With its rear panel off, a tier of our heater controller has nothing to keep its side walls apart at the back. This part braces them, once at the bottom and once at the top of each tier, and anchors the wires that cross it on their way to the rear sockets.

From the tier's centreline, the walls' flanges are flat from 144 to 161 mm on both sides, with a 4.2 mm hole at 153 mm. Wire bundles up to 10 mm thick cross at right angles at x = -134, -48, -24, 0, 24, 48, 72 and 96 mm at the bottom, and at some of these places at the top. Each must be tied down there, so that handling the rear panel does not pull on the circuit board. Their insulation rests directly on the part.

Take the side thrust of the whole 66 kg machine tilted by 10 degrees, 66 x 9.81 x sin 10° = 112 N, on a single bar. Volume is 2,000 a year.

A flat strip is enough: 320 x 24 mm, laser cut from galvanised sheet and riveted through a 4.2 mm hole at each end. Its ends stop 1 mm short of the bends in the wall flanges, so it lies flat.

Thickness follows from buckling over the 306 mm between rivets. Taking the width left beside a slot, 18 mm, along the whole bar, 2 mm sheet buckles at π² x 210,000 x 12 / 306² = 266 N, against 112 N of thrust. In 1.5 mm the same sum gives 112 N, with nothing in reserve.

Each of the eight places gets a pair of 6 x 2.5 mm slots with a 4.5 mm bridge between them. A cable tie loops round the bridge, so the anchor needs no extra piece. Pairs at 24 mm leave 14 mm between the thickest bundles.

Laser-cut edges would chafe the insulation, so they are brushed by hand. With no bends and no handed features, the same bar serves top and bottom.

The model, in FreeCAD:

```python
"""Tie bar. It braces the side panels behind the bus board and has a bridge for each cable tie."""

import FreeCAD as App
import Part
from FreeCAD import Vector

PLATE = 2
RIVET_HOLE = 4.2
BOLT_X = 153
TIE_BAR_W = 24
TIE_SLOT = (6, 2.5)
TIE_BRIDGE = 7
SLOTS = 6
CAGE_W = 320
FAN_TIE_X = -134
MOULD_X = 12
LOOM_PITCH = 24
LOOM_X = [MOULD_X + (k - (SLOTS - 1) / 2) * LOOM_PITCH for k in range(SLOTS + 1)]  # a tie for each of the tier's six plug-in modules, then one for the earth wire


def tie_slot(x):
    """A slot along y, centred on x, through the plate."""
    r = TIE_SLOT[1] / 2
    y = TIE_SLOT[0] / 2 - r
    wire = Part.Wire([
        Part.LineSegment(Vector(x + r, -y, 0), Vector(x + r, y, 0)).toShape(),
        Part.Arc(Vector(x + r, y, 0), Vector(x, y + r, 0), Vector(x - r, y, 0)).toShape(),
        Part.LineSegment(Vector(x - r, y, 0), Vector(x - r, -y, 0)).toShape(),
        Part.Arc(Vector(x - r, -y, 0), Vector(x, -y - r, 0), Vector(x + r, -y, 0)).toShape(),
    ])
    return Part.Face(wire).extrude(Vector(0, 0, PLATE))


bar = Part.makeBox(CAGE_W, TIE_BAR_W, PLATE, Vector(-CAGE_W / 2, -TIE_BAR_W / 2, 0))
corners = [e for e in bar.Edges if abs(e.CenterOfMass.z - PLATE / 2) < 1e-6]
bar = bar.makeFillet(2, corners)

holes = [Part.makeCylinder(RIVET_HOLE / 2, PLATE, Vector(x, 0, 0)) for x in (-BOLT_X, BOLT_X)]
for x in (FAN_TIE_X, *LOOM_X):
    holes += [tie_slot(x - TIE_BRIDGE / 2), tie_slot(x + TIE_BRIDGE / 2)]

result = bar.cut(holes)
Part.show(result)
```
